Keep spilt drinks out of a delivery robot's electrics: this part seals the service lid on top of the base.

- The lid lies in an opening of 463 x 320 mm with 0.6 mm of gap all round.
- Its rear edge has two finger notches, 7 mm deep and 29 mm wide, centred 66 mm either side of the middle.
- Below is a flat steel ledge. It shows 11 mm inside the opening at the sides, with an ear of 12 mm radius round the screw at the middle of each, and 26 mm at front and rear.
- Eight screws pass the ledge, each with a nut head 9 mm across: three at front and three at rear, 14 mm inside the opening and at 0 and ±133 mm; one at the middle of each side, 17 mm inside.
- The nut heads hold the lid exactly 1 mm above the ledge.
- The lid comes off for each service and must seal again.
- One per robot, 1,000 robots a year.

A joint in the strip would be the first place to leak, so the gasket is a single closed frame. It is die-cut from soft, closed-cell, self-adhesive foam, which stays on the ledge when the lid comes off.

The gap is fixed at 1 mm. Foam of 1.5 mm is squeezed by a third, enough to follow small unevenness without the screws having to crush it.

The strip is 7 mm wide and starts 2 mm inside the opening. At the sides it ends 2 mm short of the ledge's inner edge. At front and rear it passes the nut heads with 0.5 mm to spare, so no hole breaks it.

At the finger notches the strip turns inward and runs round them. Otherwise the notches, which reach 7.6 mm into the opening, would leave only 1.4 mm of the strip's width under the lid. There it reaches 16 mm in, still on the 26 mm ledge.

The strip runs outside the screws, so it doesn't seal their eight holes in the lid. Under a bare screw head a drink could seep through the hole, then between lid and nut head into the base. The lid's designer is therefore asked to put an M4 rubber-faced sealing washer under each of the eight heads. It may be at most 1 mm thick, so that the 12 mm screw still has 3.6 mm in the nut's thread.

The part in CadQuery (millimetres):

```python
"""Lid gasket. Drawn as it is cut, before the lid squeezes it.

It lies on the ledge at z = 0, with the rear at +x; x = 0 is 2.5 mm ahead of the opening's middle.
"""

import cadquery as cq

LID_X, LID_W, LID_GAP, LID_R = (-229, 234), 320, 0.6, 4
LID_NOTCH, LID_NOTCH_Y = (7, 28), 66  # finger notches in its rear edge
GASKET_T, GASKET_IN, GASKET_W = 1.5, 2, 7


def lid_line(inset):
    """Corners of the lid's outline with its finger notches, so far inside the deck's opening."""
    front, rear, side = LID_X[0] + inset, LID_X[1] - inset, LID_W / 2 - inset
    floor, half = rear - LID_NOTCH[0], LID_NOTCH[1] / 2 + inset
    right = [(rear, LID_NOTCH_Y - half), (floor, LID_NOTCH_Y - half), (floor, LID_NOTCH_Y + half), (rear, LID_NOTCH_Y + half), (rear, side), (front, side)]
    return right + [(x, -y) for x, y in right[::-1]]


def lid_plate(inset):
    return (
        cq.Workplane("XY")
        .polyline(lid_line(inset))
        .close()
        .extrude(GASKET_T)
        .edges("|Z")
        .fillet(LID_R - LID_GAP)
    )


gasket = lid_plate(GASKET_IN).cut(lid_plate(GASKET_IN + GASKET_W))

result = gasket
```
